This is the turning outer body of a robot's hub motor; it carries the tyre and closes the wheel's outer side against rain and spray. Positions run outward from the tyre's mid-plane. The rubber tyre is moulded 2.2 % small, with a bore of 156.5 mm, and stretched on. Fitted, its bore is 160 mm, with twelve round ribs 12 mm across on a radius of 82.5 mm, from −26 to +7; it must not walk off outward. A magnet ring of 142 mm outside diameter and 128 mm bore sits from −17 to +10. A ball bearing of 42 × 12 mm sits from 12 to 24, its outer ring turning under the load. The stator reaches +10 and the 20 mm axle +24.5. The encoder's pole ring, 58 × 46 × 2 mm, is glued to the rim's inner face at +12. A cover with a 142 mm spigot and O-ring closes the inner side at −26, with six M4 screws on a radius of 75.5 mm. A hub cap takes two M3 screws on a radius of 25.5 mm. The wheel carries 1.1 kN over bumps and 30 N m. 200 a year.

Magnets, bearing and tyre must run true to each other, so the rim is turned from solid 6061-T6 and then drilled and fluted. The black anodising leaves the fits bare.

The barrel is 160 mm outside and 142 mm inside. Its 9 mm wall has room for the M4 threads. Twelve flutes, 3.5 mm deep and 15° from the nearest screws, take the tyre's ribs and leave 5.5 mm of wall. At 30 N m each flute carries 30 / 0.08 / 12 = 31 N. An outer flange of 168 mm stops the tyre.

The magnet ring is bonded against a 4 mm shoulder at +10. The bearing's outer ring turns under the load and would creep in a loose seat, so it is pressed into a 41.97 mm bore against a shoulder. When 40 K warm, the aluminium outgrows the steel ring by 42 × 40 × 0.0000115 = 0.019 mm. N7 allows a bore of up to 41.992 mm, and the ring may measure 41.989 mm, so the press alone can come loose: the ring must also be set in retaining compound.

A 4 mm floor closes the centre, so no shaft seal is needed on this side. The disc round the bearing is left solid, 18 mm thick.

The part in CadQuery (millimetres):

```python
"""Motor rim. Closed at its outer end. Its bearing's outer ring turns under the load, and is pressed against a shoulder in an N7 seat, with retaining compound, as the press alone can come loose when 40 K warm.
That bearing is a 6004 of C3 clearance, which leaves play after pressing; the cover's bearing locates the wheel."""

import cadquery as cq

rim_r, rim_flange_r, rim_half, rim_wall, rim_bore_r = 80, 84, 26, 4, 71
tyre_keys, key_r, key_d, key_l = 12, 82.5, 12, 34  # ribs in the tyre's bore, flutes in the rim
tight = 0.01
edge = 0.5  # lead-in chamfer on the square outside corners

rim_z = rim_half + rim_wall
hub_motor = (-17, 10)
rim_bearing_z = 12

shoulder = rim_bearing_z + 12
seat_r = 21 - 1.5 * tight
lip_r = rim_bore_r - 4

profile = [
    (rim_r - edge, -rim_half),
    (rim_r, -rim_half + edge),
    (rim_r, rim_half),
    (rim_flange_r - edge, rim_half),
    (rim_flange_r, rim_half + edge),
    (rim_flange_r, rim_z - edge),
    (rim_flange_r - edge, rim_z),
    (0, rim_z),
    (0, rim_half),
    (19, rim_half),
    (19, shoulder + edge),
    (19 + edge, shoulder),
    (seat_r, shoulder),
    (seat_r, rim_bearing_z + edge),
    (seat_r + edge, rim_bearing_z),
    (lip_r, rim_bearing_z),
    (lip_r, hub_motor[1] + edge),
    (lip_r + edge, hub_motor[1]),
    (rim_bore_r, hub_motor[1]),
    (rim_bore_r, -rim_half + edge),
    (rim_bore_r + edge, -rim_half),
]
rim = cq.Workplane("XZ").polyline(profile).close().revolve(360, (0, 0), (0, 1))

open_end = cq.Workplane("XY", origin=(0, 0, -rim_half))
rim_screws = open_end.polarArray((rim_r + rim_bore_r) / 2, 30, 360, 6).circle(4 / 2).extrude(12)
hub_cap_screws = (
    cq.Workplane("XY", origin=(0, 0, rim_z))
    .pushPoints([(0, 25.5), (0, -25.5)])
    .circle(3 / 2)
    .extrude(-9)
)
rim_flutes = open_end.polarArray(key_r, 15, 360, tyre_keys).circle(key_d / 2).extrude(key_l)

result = rim.cut(rim_screws).cut(hub_cap_screws).cut(rim_flutes)
```
